A pool cleaner catches its dirt in two lift-out baskets, so we need 20,000 a year. Design the frame; filter mesh 0.3 mm thick is welded on afterwards.

Datum: the cleaner's middle (x across, y toward the basket's end) and the top of the inlet chimney, z = 0.

- Chimney: centred at y 84, mouth 239 × 23 mm, outside 245 × 29. The basket stands on it.
- A hinged flap, 240 mm long, closes the inlet from inside. Its 3 mm rod lies at y 69, z 5.6.
- The motor box reaches to y 55. The chamber's walls are at x ±157 and y 145, and water must pass between them and the basket.
- The lid's curved underside is about 173 mm up near the middle and 150 mm at the outer end. Its two hinge arms, 26 mm wide at x ±103, hang 2.5 mm lower over the basket's inner wall. It holds the basket down, and dirt must not pass over the edge.

It should hold 2.5 litres. Lifted full of water and debris it pulls with about 35 N, by hand, straight up or leaning outward.

I want as much mesh as the chamber allows, so all four walls are window frames. Twenty windows give about 590 cm². The outer wall leans out by 15°, which adds volume toward the top, lets the basket lift out past the lid and frees it from the mould. It holds about 3 litres under the shut lid, and a little over 2.6 litres level with the lowest point of its rim.

Polypropylene resists chlorine, is tough when dropped on the deck, and welds to a polypropylene mesh. The walls are 2 mm, with 6 mm bars between the windows and, in the long walls, a 23 mm band on each side of the middle.

Lips under the floor fit round the chimney and locate the basket. The flap's rod passes through 3.1 mm holes in the side walls, and two low cheeks keep the flap from sliding sideways. They run from y 91 to y 65, with the rod's hole notching their tops, so that they flank the flap's hinge at every angle, with about 0.5 mm of play at each end. Cheeks that ended at y 77, 8 mm short of the rod, would hold the flap only while it is nearly shut: once the flow lifted it, it could slide up to 24 mm sideways, come down on a cheek and leave the inlet open.

The rim follows the lid's underside with 0.6 mm of play, so nearly all the flow goes through the mesh. An ear on each side, about 7 mm wide, gives the fingers a hold. The windows need four slides in the mould.

The model, in FreeCAD:

```python
"""Basket. Here y is negative toward the basket's end, and the top of the chimney lies at z = 75."""

import math
import FreeCAD as App
import Part
from FreeCAD import Vector

WALL, THICK = 2.5, 3  # covers; tub and motor box
DRAFT = 1
ARCH_Z = -990
CROWN, CROWN_R = 253.5, 500
LEDGE_Y = 61
LEDGE_DEPTH = 4.5
HOOK_DEPTH = 7
HINGE_X = 103
HOOK_W = 26
INLET_Y, INLET, INLET_TOP = 84, (240, 24), 75
BASKET_X, BASKET_Y, BASKET_FOOT, BASKET_LEAN, BASKET_WALL = 146.5, 56.5, 104, 15, 2
BASKET_DRAFT = 0.6
BASKET_PLAY = 0.6  # under the shut lid
BASKET_GAP = LEDGE_DEPTH + BASKET_PLAY  # from the top's surface to the rim
BASKET_WINDOWS = ((3, 49), (72, 132))
PANE_FOOT, PANE_BAR, PANE_TOP = 22, 84, (156, 140, 135)  # up the walls: inner, outer, side
FLAP_Y = 69
FLAP_Z = 80.6
FLAP_L = 240
FLAP_ROD = 3


def slope(angle):
    return math.tan(math.radians(angle))


def box(x0, x1, y0, y1, z0, z1):
    return Part.makeBox(abs(x1 - x0), abs(y1 - y0), abs(z1 - z0), Vector(min(x0, x1), min(y0, y1), min(z0, z1)))


def frustum(z0, low, z1, high):
    """A block with flat sides between two rectangles (x0, x1, y0, y1), at z0 and z1."""
    wedge = Part.makeWedge(low[0], z0, -low[3], -high[3], high[0],
                           low[1], z1, -low[2], -high[2], high[1])
    return wedge.rotated(Vector(0, 0, 0), Vector(1, 0, 0), 90)


def rounded(corners, r):
    """A closed outline through the corners, each rounded to radius r."""
    arcs = []
    for i, corner in enumerate(corners):
        u = (corners[i - 1] - corner).normalize()
        v = (corners[(i + 1) % len(corners)] - corner).normalize()
        half = u.getAngle(v) / 2
        reach = r / math.tan(half)
        middle = corner + (u + v).normalize() * (r / math.sin(half) - r)
        arcs.append((corner + u * reach, middle, corner + v * reach))
    edges = []
    for i, arc in enumerate(arcs):
        edges.append(Part.Arc(*arc).toShape())
        edges.append(Part.LineSegment(arc[2], arcs[(i + 1) % len(arcs)][0]).toShape())
    return Part.Wire(edges)


def pad(w, l, r, root, tip, at=(0, 0)):
    """A rib, block or pocket with corners of radius r: w by l at its tip, wider at its root."""
    x, y = at
    levels = sorted([(root, abs(tip - root) * slope(DRAFT)), (tip, 0)])
    if r:
        outlines = [rounded([Vector(x + i * (w / 2 + more), y + j * (l / 2 + more), z)
                             for i, j in ((-1, -1), (1, -1), (1, 1), (-1, 1))], r + more)
                    for z, more in levels]
        return Part.makeLoft(outlines, True, True)
    low, high = [(x - w / 2 - more, x + w / 2 + more, y - l / 2 - more, y + l / 2 + more) for z, more in levels]
    return frustum(levels[0][0], low, levels[1][0], high)


def arched(face):
    """A section in the YZ plane carried across the width."""
    centre, axis = Vector(0, 0, ARCH_Z), Vector(0, 1, 0)
    return face.rotated(centre, axis, -12).revolve(centre, axis, 24)


def dome(depth=0):
    """All that lies more than depth under the top's surface."""
    edge = CROWN - CROWN_R + math.sqrt((CROWN_R - depth) ** 2 - 190**2)
    top = Part.Arc(Vector(0, -190, edge), Vector(0, 0, CROWN - depth), Vector(0, 190, edge)).toShape()
    rest = Part.makePolygon([Vector(0, 190, edge), Vector(0, 190, 70), Vector(0, -190, 70), Vector(0, -190, edge)])
    return arched(Part.Face(Part.Wire([top, *rest.Edges])))


def basket_walls():
    """The outside of the front basket's inner, outer and right walls, as origin, x and z: x along the wall, y up it, z inward."""
    lean, draft = math.radians(BASKET_LEAN), math.radians(BASKET_DRAFT)
    return ((Vector(0, -BASKET_Y, INLET_TOP), Vector(1, 0, 0), Vector(0, -math.cos(draft), math.sin(draft))),
            (Vector(0, -BASKET_FOOT, INLET_TOP), Vector(-1, 0, 0), Vector(0, math.cos(lean), math.sin(lean))),
            (Vector(BASKET_X, 0, INLET_TOP), Vector(0, -1, 0), Vector(-math.cos(draft), 0, math.sin(draft))))


def basket_body(wall=0):
    lean, draft = math.radians(BASKET_LEAN), math.radians(BASKET_DRAFT)

    def section(z):
        up = z - INLET_TOP
        x = BASKET_X + up * math.tan(draft) - wall / math.cos(draft)
        outer = -BASKET_FOOT - up * math.tan(lean) + wall / math.cos(lean)
        inner = -BASKET_Y + up * math.tan(draft) - wall / math.cos(draft)
        return -x, x, outer, inner

    body = frustum(INLET_TOP + wall, section(INLET_TOP + wall), 260, section(260))
    return body.makeFillet(10 - wall, [e for e in body.Edges if e.BoundBox.ZLength > 100])


def side_pane(low, high, margin):
    """The corners of a pane in the side wall, between two heights."""
    near, far = BASKET_Y + margin, lambda v: BASKET_FOOT - margin + v * slope(BASKET_LEAN)
    return [(near, low), (far(low), low), (far(high), high), (near, high)]


def basket_windows():
    """For the inner, outer and right walls, the outlines of their windows."""
    rows = lambda top: ((PANE_FOOT, PANE_BAR - 3), (PANE_BAR + 3, top))
    panes = lambda top: [[(s * a, low), (s * b, low), (s * b, high), (s * a, high)] for a, b in BASKET_WINDOWS for s in (-1, 1) for low, high in rows(top)]
    return panes(PANE_TOP[0]), panes(PANE_TOP[1]), [side_pane(low, high, 14.5) for low, high in rows(PANE_TOP[2])]


def basket_top():
    """All under the basket's rim, which follows the lid's ledge, hooks and window closely, so that the flow goes through the mesh and not over it."""
    raised = [box(-95, 95, -170, -120, 200, 260), *[box(s * 130, s * 160, -121, -LEDGE_Y - 0.8, 200, 260) for s in (-1, 1)]]
    under_lid = dome(WALL + BASKET_PLAY)
    top = dome(BASKET_GAP).multiFuse([b.common(under_lid) for b in raised]).removeSplitter()
    hooks = [box(s * (HINGE_X - HOOK_W / 2 - 0.6), s * (HINGE_X + HOOK_W / 2 + 0.6), -LEDGE_Y, -40, 200, 260) for s in (-1, 1)]
    under_hooks = dome(HOOK_DEPTH + BASKET_PLAY)
    for hook in hooks:
        top = top.cut(hook.cut(under_hooks))
    return top


floor, rod = INLET_TOP + BASKET_WALL, (-FLAP_Y, FLAP_Z)
chimney = INLET[1] / 2 + THICK + 0.6
basket = basket_body().common(basket_top())

# ears to lift it by
ears = box(-BASKET_X - 9, BASKET_X + 9, -118, -BASKET_Y - 14, 200, 260)
ears = ears.common(dome(BASKET_GAP)).cut(dome(BASKET_GAP + BASKET_WALL))
basket = basket.fuse(ears).removeSplitter()
basket = basket.cut(basket_body(BASKET_WALL))

for (origin, x_dir, z_dir), panes in zip(basket_walls(), basket_windows()):
    y_dir = z_dir.cross(x_dir)
    through = Vector(z_dir.x, z_dir.y, 0).normalize() * THICK
    for corners in panes:
        outline = rounded([origin + x_dir * u + y_dir * v for u, v in corners], 3)
        cut = Part.Face(outline).translated(through * -1).extrude(through * 2)
        basket = basket.cut(cut)
        if origin.x:
            basket = basket.cut(cut.mirror(Vector(0, 0, 0), Vector(1, 0, 0)))

# lips set it on the chimney, and cheeks, which run on past the rod, keep the flap in place at every angle
ribs = [pad(2 * 100, 1.5, 0, INLET_TOP + 1, INLET_TOP - 3, (0, -INLET_Y + s * (chimney + 0.75) + (s > 0) * 0.6)) for s in (-1, 1)]
ribs += [pad(1.5, 12, 0, INLET_TOP + 1, INLET_TOP - 3, (s * (INLET[0] / 2 + THICK + 1.2), -INLET_Y)) for s in (-1, 1)]
ribs += [pad(1.5, 26, 0, floor - 1, floor + 3, (s * (FLAP_L / 2 + 1.3), 6 - INLET_Y)) for s in (-1, 1)]
basket = basket.multiFuse(ribs).removeSplitter()
basket = basket.cut(pad(INLET[0] - 6, INLET[1] - 2, 5, INLET_TOP - 1, floor + 1, (0, -INLET_Y)))
basket = basket.cut(Part.makeCylinder((FLAP_ROD + 0.1) / 2, 320, Vector(-160, *rod), Vector(1, 0, 0)))

result = basket.removeSplitter()
Part.show(result)
```
